This hood closes the front of a vacuum pump that runs day and night at 5 to 40 °C; it carries a 92 × 92 × 25 mm fan (holes 82.5 mm apart) with its 3.4 mm lead, keeps fingers off the blades, and comes off for seal changes. In mm from the shaft axis at the scroll's front face, the scroll (122 wide, 64 up, 72 down, 44 deep, with upright cooling slots 8 wide in its face, 16, 27.5 and 39 to each side) has M4 threads 54.5 to each side, 45.5 up and 52 down; a 17 mm exhaust tube 55 down, with a 19 mm collar at the scroll and a 30 mm flange at its end 59 ahead, has spanner flats 37 to 49 ahead and may be pulled sideways with 100 N; a 17 mm plug 18 back, its top 75 up, is changed with the hood on. Behind lie frame rails (from 44 back, 52 to each side), a 136 wide cover (59.5 back) and a 30 mm upright inlet (68 back); we need 3,000 a year.

The hood has to guard the fan, feed it fresh air and leave the exhaust and plug within reach. I mould it in flame-retardant PC-ABS with 2.5 mm walls. Only the hole over the plug needs a slide; the rest draws along the shaft, but for the barbs that grip the fan's lead. They stand 0.2 mm proud, so the steel between their ribs is an ejector: it moves out with the hood, and the ribs then spring off it.

Thirty slots about 6 mm wide stop a fingertip and leave some 43 cm² open. The four corner slots are shorter, to spare the fan's screw posts. A square collar laps the fan by 2 mm, so it draws through the grille and not from the warm air inside.

The fan sits 18 mm above the axis. Below it the front steps back 31 mm, so the exhaust's spanner flats stand 29 mm clear of it. The exhaust hole is 20 mm, 1.5 mm clear of the tube all round, so the hose pulls on the scroll and not on the hood. The tube's 30 mm flange doesn't pass the hole, but its 19 mm collar does, so the tube is unscrewed before the hood comes off.

Four wells reach back to the scroll's face, where short M4 screws hold. The 17 mm plug passes a hole at least 18 mm wide. Two barbed ribs 3 mm apart grip the fan's lead.

The model, in CadQuery:

```python
"""Cowl.

x runs back from the cowl's front, z up from the floor under the pump.
The brief's datum, the shaft axis at the scroll's front face, lies at x = 39, z = 97.
"""

import cadquery as cq

AXIS_Z = 97


def corners(x, y):
    return [(x, y), (-x, y), (-x, -y), (x, -y)]


FACE_X = 83
FIXED_T = 44
FIN_SLOTS = (16, 27.5, 39)
DRILLING_Z = -26
EXHAUST_Y = -55
INLET_X = 107
RAIL_Y = 52
FRONT_X = FACE_X - FIXED_T
SHELL = 2.5
COWL_L, COWL_PLAN = 98, [(0, 49.5), (14, 57.5), (31, 63), (60, 66.7), (98, 68)]
COWL_TOP, COWL_CHIN, COWL_BOTTOM, STEP_X, COWL_R, COWL_EDGE = (174.5, 177.5), (57.5, 56.5), (16.5, 15), 31, 5, 4
GRILLE_Z, GRILLE_ROWS, GRILLE_PITCH, GRILLE_COLUMN, SLOT_L, SLOT_SHORT, SLOT_W = 115, 10, 9.4, 32.5, 27, 17, 6.3
WELLS, WELL_D, WELL_WALL = [(y, z) for y in (54.5, -54.5) for z in (142.5, 45)], 11, 2
STRIP_W, STRIP_TOP, TOP_HOLE, EXHAUST_HOLE, INLET_GAP = 22, 180.5, 18.5, 20, 31.6
FAN_S = 92
FAN_P = 82.5
FAN_X = 10
SHROUD_S, SHROUD_T, SHROUD_X = 92.8, 1.5, 12  # the fan draws through the grille only
COVER_W = 136
FORK_AT, FORK_GAP, FORK_RIB, FORK_L, FORK_BARB = (FIN_SLOTS[1], 46), 3, (1.5, 6), 5, 0.2  # in the cowl, facing a slot between the scroll's fins


def pins(places, x, d, length, angle):
    """Drafted pins along x, from the plane x."""
    return cq.Workplane("YZ", origin=(x, 0, 0)).pushPoints(places).circle(d / 2).extrude(length, taper=angle)


def drafted_box(width, heights, radius, x, length, angle):
    """A box with round edges along x, from the plane x."""
    end = cq.Sketch().rect(width, heights[1] - heights[0]).vertices().fillet(radius)
    return cq.Workplane("YZ", origin=(x, 0, sum(heights) / 2)).placeSketch(end).extrude(length, taper=angle)


def cowl_body(wall):
    """The cowl's outside, or the room that lies one wall inside it."""
    body = (
        cq.Workplane("XZ", origin=(0, COVER_W, 0))
        .polyline([(wall, COWL_CHIN[0] + wall), (STEP_X + wall, COWL_CHIN[1] + wall), (STEP_X + wall, COWL_BOTTOM[0] + wall),
                   (COWL_L, COWL_BOTTOM[1] + wall), (COWL_L, COWL_TOP[1] - wall), (wall, COWL_TOP[0] - wall)])
        .close()
        .extrude(2 * COVER_W)
    )
    front = sorted((e for e in body.edges("|Y").vals() if e.Center().x < COWL_L - 1), key=lambda e: e.Center().z)
    body = body.newObject([front[0], *front[2:]]).fillet(COWL_R - wall)
    inner_corner = cq.selectors.NearestToPointSelector(front[1].Center().toTuple())
    body = body.edges("|Y").edges(inner_corner).fillet(1 + wall)

    plan = cq.Edge.makeSpline([cq.Vector(x, y, 0) for x, y in COWL_PLAN])
    points = []
    for t in (0, 0.15, 0.3, 0.5, 0.75, 1):
        along = plan.tangentAt(t)
        points.append(plan.positionAt(t) + cq.Vector(along.y, -along.x, 0) * wall)
    points[0] = points[0] - plan.tangentAt(0) * 3
    points[-1] = points[-1] + plan.tangentAt(1) * 3
    outline = (
        cq.Workplane("XY")
        .moveTo(points[0].x, 0)
        .lineTo(points[0].x, points[0].y)
        .spline([(p.x, p.y) for p in points[1:]], includeCurrent=True)
        .lineTo(points[-1].x, 0)
        .close()
        .extrude(2 * AXIS_Z)
        .mirror("XZ", union=True)
    )
    body = body.intersect(outline)
    body = body.faces("%EXTRUSION").edges().filter(lambda e: e.Center().x < COWL_L - 1).fillet(COWL_EDGE - wall)
    return body.union(drafted_box(STRIP_W - 2 * wall, (STRIP_TOP - 12 + wall, STRIP_TOP - wall), 3.2 - wall,
                                  COWL_L, FACE_X + DRILLING_Z + wall - COWL_L, 0.7))


FAN_SCREWS = [(y, GRILLE_Z + z) for y, z in corners(FAN_P / 2, FAN_P / 2)]


def lead_fork():
    """Two barbed ribs behind the cowl's step, between which the fan's lead is pressed."""
    thick, high = FORK_RIB
    x, (y, z) = STEP_X + SHELL, FORK_AT
    rib_y = (FORK_GAP + thick) / 2
    barb_y = FORK_GAP / 2 + 0.7 - FORK_BARB
    ribs = (
        cq.Workplane("YZ", origin=(x, y, z))
        .pushPoints([(rib_y, 0), (-rib_y, 0)])
        .rect(thick, high)
        .extrude(FORK_L, taper=0.75)
    )
    barbs = (
        cq.Workplane("XY", origin=(x + FORK_L - 1, y, z - (high - 1) / 2))
        .pushPoints([(0, barb_y), (0, -barb_y)])
        .circle(0.7)
        .extrude(high - 1)
    )
    return ribs.union(barbs)


def cowl_room():
    """The room inside the cowl, less the bosses, the shroud and the fork that stand in it."""
    outside, inside = [drafted_box(side, (GRILLE_Z - side / 2, GRILLE_Z + side / 2), (side - FAN_S) / 2 + 4, SHROUD_X, -SHROUD_X, angle)
                       for side, angle in ((SHROUD_S + 2 * SHROUD_T, -0.75), (SHROUD_S, 0.75))]
    shroud = outside.cut(inside)
    return (
        cowl_body(SHELL)
        .cut(pins(WELLS, FRONT_X, WELL_D + 2 * WELL_WALL, -FRONT_X, -0.75))
        .cut(pins(FAN_SCREWS, FAN_X, 7, -FAN_X, -1))
        .cut(shroud)
        .cut(lead_fork())
        .union(pins(FAN_SCREWS, FAN_X, 2.9, 1.8 - FAN_X, 0.5))
    )


def grille():
    """The slots in front of the fan; the outer ones of the first and last row are short."""
    slots = {SLOT_L: [], SLOT_SHORT: []}
    for row in range(GRILLE_ROWS):
        for column in (-1, 0, 1):
            length = SLOT_SHORT if column and row in (0, GRILLE_ROWS - 1) else SLOT_L
            slots[length].append((column * (GRILLE_COLUMN - (SLOT_L - length) / 2), GRILLE_Z + (row - (GRILLE_ROWS - 1) / 2) * GRILLE_PITCH))
    long, short = [cq.Workplane("YZ", origin=(-1, 0, 0)).pushPoints(places).slot2D(length, SLOT_W).extrude(SHELL + 1.5, taper=3)
                   for length, places in slots.items()]
    return long.union(short)


# openings from the front
wells = pins(WELLS, FRONT_X - SHELL, WELL_D, -FRONT_X, -0.75)
well_holes = pins(WELLS, FRONT_X + 0.5, 4.6, -4, -2)
exhaust = pins([(0, AXIS_Z + EXHAUST_Y)], STEP_X + SHELL + 0.5, EXHAUST_HOLE, -4, -2)

# notches from the back
inlet = cq.Workplane("XY", origin=(INLET_X, 0, COWL_TOP[0] - 3)).circle(INLET_GAP / 2).extrude(40)
rails = (  # round the frame's rails
    cq.Workplane("XY", origin=(0, 0, COWL_BOTTOM[1] + 6))
    .polyline([(FACE_X - 2, -RAIL_Y - 1.5), (COWL_L + 1, -RAIL_Y - 3), (COWL_L + 1, RAIL_Y + 3), (FACE_X - 2, RAIL_Y + 1.5)])
    .close()
    .extrude(-40)
)

# the hole in the top
hole = cq.Workplane(obj=cq.Solid.makeCone(TOP_HOLE / 2 - 0.2, TOP_HOLE / 2 + 0.8, 30, cq.Vector(FACE_X + DRILLING_Z, 0, COWL_TOP[0] - 3)))

result = (
    cowl_body(0)
    .cut(cowl_room())
    .cut(grille())
    .cut(wells)
    .cut(well_holes)
    .cut(exhaust)
    .cut(inlet)
    .cut(rails)
    .cut(hole)
)
```
